A small post swivels in a hole through a caliper's leg, and this piece stops it from dropping out.

- The hole in the leg is 4.0 mm. The post's 3.9 mm journal stands 0.1 mm above the leg's top face, and this piece rests on its end.
- A 3.0 mm stem rises from the journal. It is flared over this piece, to 3.4 mm where it leaves it.
- Up to 1 mm of stem can be spared for the thickness.
- The leg's nearest edge is 3.8 mm from the post's centre, and nothing should overhang it.
- In use the post is pulled sideways with 14 N, 4.5 mm below the middle of the leg, and tries to tilt. A forced adjuster raises this to 340 N.
- Fingers touch the top; the surroundings are oily.
- Each tool has two, so 12,000 a year are needed.

This is a plain round washer, blanked and pierced from soft C75S strip, then hardened, tempered and blackened.

The hole is 3.1 mm. It passes the 3 mm stem, rests on the 3.9 mm journal and is covered by the flared head. The outside is 6.5 mm, which overlaps the leg's hole by 1.25 mm all round and stays 0.55 mm inside the leg's edge.

When the post tilts, the washer's rim and the post's shoulder hold it. The moment is 14 × 4.5 = 63 N·mm, about 10 N at the rim, which 0.76 mm of mild steel carries easily. At 340 N the rim takes about 245 N. The flared head's edge is 1.55 mm further in, so the washer bends there with 245 × 1.55 = 380 N·mm on a section 5.5 mm wide: about 710 MPa. Mild steel such as DC01 yields at 280 MPa at most and would bend, so the washer is of C75S, tempered to about 45 HRC, which yields above 1,100 MPa. The hole is four times as wide as the strip is thick, so the piercing punch is sturdy. The top edge is rounded to 0.3 mm for the fingers.

The model, in FreeCAD:

```python
"""Post washer."""

import FreeCAD as App
import Part
from FreeCAD import Vector

STEM_D = 3
WASHER_D, WASHER_T = 6.5, 0.76  # C75S at about 45 HRC: mild steel would bend when the adjuster is forced
WASHER_HOLE_D = STEM_D + 0.1
EDGE = 0.3

washer = Part.makeCylinder(WASHER_D / 2, WASHER_T)
top_edges = [e for e in washer.Edges if e.BoundBox.ZMin > WASHER_T / 2]
washer = washer.makeFillet(EDGE, top_edges)
washer = washer.cut(Part.makeCylinder(WASHER_HOLE_D / 2, WASHER_T + 2, Vector(0, 0, -1)))

result = washer
Part.show(result)
```
